- The bending part of a robot's hand. It hangs on the J5 reducer and holds the J6 tool drive.
- Datum: the wrist centre, where the upright J5 axis and the level J6 axis cross.
- J5 reducer output: face 47 mm above, pilot 54 mm, six M4 on 42. These screws can only be driven from below.
- J6 drive: seat 53 mm in front, spigot 60 mm, six M4 on 71. Its motor has a flange 40 mm square with 4 mm corners. The body behind it is eight-sided, 38 mm across flats, and ends in a 25 mm round encoder that reaches back to 30 mm behind the centre.
- A 7 mm lead comes down the J5 axis in a sleeve, 14 mm inside and 16 mm outside, which is glued into this part and keeps the lead off the reducer's hollow shaft. The lead must get round the motor to a plug underneath.
- The fixed arm's underside is 52 mm above the centre.
- Peak torque at J5: 34 N m. Tool: 6 kg, 200 mm from J5.
- Spatter and dust outside. 30 a year.

The motor decides the inside. It measures 53 mm across its corners, so a cast bore of 56 mm takes it. An angled core forms this bore together with an opening below and a recess above, which leaves an 11 mm roof for the J5 screws to clamp, and widens to one side of the motor for the lead. Milling that from solid would be slow, so it is sand-cast in A356, which also keeps the hand light.

The lower opening is at least 52 mm wide. The J5 screws with their counterbores need 42 + 7.5 = 49.5 mm, so a key reaches them all before the motor goes in. Each carries 34 / 0.021 / 6 = 270 N, which M4 takes easily.

The body is 100 mm wide at the back and narrows to about 84 mm at the front. There each M4 thread has roughly 3.5 mm of metal inside it and 4.5 mm outside.

Only three sides are milled: the J5 seat, the J6 seat and the face for a lid, which four M3 screws will hold.

The model, in FreeCAD:

```python
"""Wrist housing."""

import math

import FreeCAD as App
import Part
from FreeCAD import Vector

PITCH = {3: 0.5, 4: 0.7}
CLEAR = {4: 4.5}
SINK = {4: 7.5}
LEAD_IN = 0.5
DRAFT = 2
STOCK = 3
WAVE_J5 = {"back": 20, "output": 54, "out_circle": 42, "out_screw": 4, "out_count": 6}
WAVE_J6 = {"circle": 71, "screw": 4, "count": 6}
ZERO_HOLE = (4, 9)  # one on each side of every joint: at the joint's zero, gauge pins in the two lie against one straightedge
J5_FACE = 67
J5_OUTPUT = J5_FACE - WAVE_J5["back"]
J5_SLEEVE = (14, 16, 77)
SLEEVE_PLAY = 0.1
WRIST_ROWS = [(-50, -50, 50, -43, 45, 4), (8, -49, 49, -43, 45, 3.5), (34, -44, 44, -42, 43, 2.4), (60, -42, 42, -42, 42, 2.1)]
WRIST_FACE, WRIST_BACK, WRIST_BORE, WRIST_CAP, WRIST_CAP_CIRCLE = 53, -45, 58, 74, 65
WRIST_GRIP = 9

X, Y, Z = Vector(1, 0, 0), Vector(0, 1, 0), Vector(0, 0, 1)


def circle_of(diameter, count):
    """A bolt circle; it straddles +x."""
    turns = [math.radians((180 + 360 * k) / count) for k in range(count)]
    return [(diameter / 2 * math.cos(a), diameter / 2 * math.sin(a)) for a in turns]


def boss(diameter, root, tip, y=0):
    """A drafted round along z that has this diameter at its tip."""
    height = abs(tip - root)
    wide = diameter / 2 + height * math.tan(math.radians(DRAFT))
    return Part.makeCone(wide, diameter / 2, height, Vector(0, y, root), Z if tip > root else -Z)


def fit(diameter, height, floor, out):
    """A round pocket with a lead-in at its mouth."""
    r = diameter / 2
    pocket = Part.makeCylinder(r, height - LEAD_IN, floor, out)
    return pocket.fuse(Part.makeCone(r, r + LEAD_IN, LEAD_IN, floor + out * (height - LEAD_IN), out))


def blind(mouth, out, diameter, depth, core, run_out):
    point = core / 2 * math.tan(math.radians(31))
    bottom = depth + run_out
    hole = Part.makeCylinder(diameter / 2, depth + 0.2, mouth - out * depth, out)
    drilled = Part.makeCylinder(core / 2, bottom, mouth - out * bottom, out)
    tip = Part.makeCone(0, core / 2, point, mouth - out * (bottom + point), out)
    return hole.multiFuse([drilled, tip])


def tap(mouth, out, screw, depth):
    """Blind threads, drilled three pitches deeper."""
    return blind(mouth, out, screw, depth, round(screw - PITCH[screw], 1), 3 * PITCH[screw])


def ream(mouth, out, diameter, depth):
    """Blind dowel holes, H7."""
    return blind(mouth, out, diameter, depth, diameter - 0.2, 0.6)


def spline(points, start, end):
    """A cubic spline through the points at knots 0, 1, 2..., with these derivatives at its ends."""
    last = len(points) - 1
    poles = [points[0], points[0] + start * (1 / 3), *points[1:-1], points[-1] - end * (1 / 3), points[-1]]
    for _ in range(40):  # the poles settle well within this many rounds
        for k in range(1, last):
            a, c = 3 if k == 1 else 2, 3 if k == last - 1 else 2
            poles[k + 1] = (points[k] * 12 - poles[k] * a - poles[k + 2] * c) * (1 / (12 - a - c))
    curve = Part.BSplineCurve()
    curve.buildFromPolesMultsKnots(poles, [4] + [1] * (last - 1) + [4], [float(k) for k in range(last + 1)], False, 3)
    return curve.toShape()


def section(x, y0, y1, z0, z1, n, slope):
    """The outline across X at x: y0 to y1 wide at height 0, z0 to z1 high. n: 2 an ellipse, 3 full, 6 nearly square. Both halves lean in from height 0 by slope, the draft."""
    y, half, edges = (y0 + y1) / 2, (y1 - y0) / 2, []
    for high in (z1, z0):
        lean = min(slope * abs(high), 0.6 * half)
        fine = []
        for k in range(401):
            t = k * math.pi / 400
            r = abs(math.sin(t)) ** (2 / n) if 0 < k < 400 else 0
            fine.append(Vector(x, y + (half - lean * r) * math.copysign(abs(math.cos(t)) ** (2 / n), math.cos(t)), high * r))
        run = [0]
        for a, b in zip(fine, fine[1:]):
            run.append(run[-1] + (b - a).Length)
        points, i = [fine[0]], 0
        for k in range(1, 12):
            s = run[-1] * k / 12
            while run[i + 1] <= s:
                i += 1
            points.append(fine[i] + (fine[i + 1] - fine[i]) * ((s - run[i]) / (run[i + 1] - run[i])))
        points.append(fine[-1])
        speed = run[-1] / 12 / math.hypot(lean, high)
        edges.append(spline(points, Vector(0, -lean * speed, high * speed), Vector(0, -lean * speed, -high * speed)))
    return Part.Wire(edges)


def rounded(s, depth):
    """Rows that close the end s over depth: a barrel about z, which narrows at its tip, for draft."""
    x, y0, y1, z0, z1, n = s
    y, out = (y0 + y1) / 2, []
    for f in (0.12, 0.2, 0.3, 0.4, 0.5, 0.6, 0.7, 0.8, 0.87, 0.93, 0.97, 0.99, 1):
        fz = 1 - (1 - f) ** 4 * 1.3
        out.append((x + depth * (1 - math.sqrt(1 - f * f)), y + (y0 - y) * f, y + (y1 - y) * f, z0 * fz, z1 * fz, n))
    return out


def even(rows, count=20):
    """Rows at even steps, on curves that pass through the given ones and never overshoot them: a loft through uneven sections bulges."""
    steps = [math.hypot(b[0] - a[0], max(abs(v - u) for u, v in zip(a[1:5], b[1:5]))) for a, b in zip(rows, rows[1:])]
    rates = [[(v - u) / h for u, v in zip(a, b)] for a, b, h in zip(rows, rows[1:], steps)]
    slopes = [rates[0], *([2 * p * q / (p + q) if p * q > 0 else 0 for p, q in zip(a, b)] for a, b in zip(rates, rates[1:])), rates[-1]]
    out = []
    for i in range(count):
        s, k = i * sum(steps) / (count - 1), 0
        while k < len(steps) - 1 and s > steps[k]:
            s, k = s - steps[k], k + 1
        t, h = s / steps[k], steps[k]
        out.append([(1 + 2 * t) * (1 - t) ** 2 * a + t * (1 - t) ** 2 * h * p + t * t * (3 - 2 * t) * b + t * t * (t - 1) * h * q for a, b, p, q in zip(rows[k], rows[k + 1], slopes[k], slopes[k + 1])])
    return out


def body(rows, depth, draft=1.5):
    """A smooth solid along X through rows (x, y0, y1, z0, z1, n), closed round over depth at its start and cut square at its end."""
    rows = even(rounded(rows[0], depth) + rows[1:])
    wires = []
    for k, r in enumerate(rows):
        a, b = rows[max(k - 1, 0)], rows[min(k + 1, len(rows) - 1)]
        steep = min(math.hypot(1, max(abs(b[1] - a[1]), abs(b[2] - a[2])) / (b[0] - a[0])), 4)
        wires.append(section(*r, math.tan(math.radians(draft)) * steep))
    return Part.makeLoft(wires, True, False, False, 8)


def wrist_skin():
    skin = body(WRIST_ROWS, 50)
    skin = skin.fuse(boss(64, 6, J5_OUTPUT + 2 + STOCK))
    skin = skin.fuse(boss(WRIST_CAP, -6, WRIST_BACK - STOCK))
    # hub face, cap face and nose face
    return skin.common(Part.makeBox(WRIST_FACE + 100, 200, J5_OUTPUT + 2 - WRIST_BACK, Vector(-100, -100, WRIST_BACK)))


def wrist_room():
    bore = Part.makeCylinder(WRIST_BORE / 2 - 1, WRIST_FACE + 70, Vector(-35, 0, 0), X)
    bore = bore.makeFillet(12, [e for e in bore.Edges if abs(e.CenterOfMass.x + 35) < 0.01])
    # the J6 lead and its plug pass beside the motor
    tip = 66 - 2 * 30 * math.tan(math.radians(DRAFT))
    drum = boss(tip, 0, -30, -7).fuse(boss(tip, 0, 30, -7))
    drum = drum.makeFillet(12, [e for e in drum.Edges if abs(abs(e.CenterOfMass.z) - 30) < 0.01])
    room = bore.fuse(boss(52, 0, WRIST_BACK - 25))
    room = room.fuse(boss(52, 0, J5_OUTPUT - WRIST_GRIP - 2))
    return room.fuse(drum).removeSplitter()


tools = [
    wrist_room(),
    fit(WAVE_J5["output"], 2, Vector(0, 0, J5_OUTPUT), Z),  # pilot of the J5 reducer
    fit(WRIST_BORE + 2, 8, Vector(WRIST_FACE - 8, 0, 0), X),  # pilot of the nose
]

# clearance holes for the output screws, and room for their heads
screw, seat = WAVE_J5["out_screw"], J5_OUTPUT - WRIST_GRIP
for x, y in circle_of(WAVE_J5["out_circle"], WAVE_J5["out_count"]):
    tools.append(Part.makeCylinder(SINK[screw] / 2, 3, Vector(x, y, seat - 3)))
    tools.append(Part.makeCylinder(CLEAR[screw] / 2, WRIST_GRIP, Vector(x, y, seat)))

tools.append(Part.makeCylinder((J5_SLEEVE[1] + SLEEVE_PLAY) / 2, 14, Vector(0, 0, J5_OUTPUT - 14)))
for x, y in circle_of(WRIST_CAP_CIRCLE, 4):
    tools.append(tap(Vector(x, y, WRIST_BACK), -Z, 3, 7))
for y, z in circle_of(WAVE_J6["circle"], WAVE_J6["count"]):
    tools.append(tap(Vector(WRIST_FACE, y, z), X, WAVE_J6["screw"], 10))
tools.append(ream(Vector(0, 50, 6), Y, *ZERO_HOLE))

part = wrist_skin()
for tool in tools:
    part = part.cut(tool)

result = part.removeSplitter()
Part.show(result)
```
